Condensate runs down a glass cooling coil and gathers under its lowest tube. This part gives it one place to fall from, near the neck below, so that it does not creep along the coil.

- Coil: borosilicate tube, 7 mm outside, horizontal at this point, centred 12 mm from the condenser's axis. The part hangs from its underside and becomes one piece with it.
- Below: the condenser's glass funnel, about 33 mm under the tube at that spot and rising outward. The part must not touch it.
- It carries only its own weight and a film of liquid.
- Temperature from 5 °C coolant to 121 °C in an autoclave. Water, ethanol and acetone.
- The coil must not be pierced or thinned.
- One per condenser, 1,500 a year.

It is fused to the coil, so it must expand as the coil does: the same borosilicate 3.3. I draw it from 6 mm solid rod in the flame. Solid rod has no inside to trap liquid, and it joins the tube's outside without opening it.

The tip is 24 mm long, which leaves about 9 mm under it for a drop to form and fall, and about 5 mm to the nearest point of the funnel. The first 10 mm stay at 6 mm diameter, nearly the width of the tube, for a sound joint.

From there it narrows to 4 mm and ends in a rounded point. Liquid runs down the taper and lets go at the end in small drops. The rounding also leaves no sharp edge to chip when the coil is slid into its jacket.

CAD program (CadQuery, mm):

```python
"""Drip tip."""

from math import atan2, cos, sin, tan
import cadquery as cq

DRIP = [(0, -24), (2, -24), (3, -10), (3, 0), (0, 0)]
tip_radius = 1.5

# Tangent points of the rounded tip corner
(corner_x, corner_z), (wall_x, wall_z) = DRIP[1], DRIP[2]
wall_angle = atan2(wall_z - corner_z, wall_x - corner_x)
setback = tip_radius * tan(wall_angle / 2)

result = (
    cq.Workplane("XZ")
    .moveTo(*DRIP[0])
    .lineTo(corner_x - setback, corner_z)
    .tangentArcPoint(
        (corner_x + setback * cos(wall_angle), corner_z + setback * sin(wall_angle)),
        relative=False,
    )
    .lineTo(*DRIP[2])
    .lineTo(*DRIP[3])
    .lineTo(*DRIP[4])
    .close()
    .revolve(360, (0, 0, 0), (0, 1, 0))
)
```
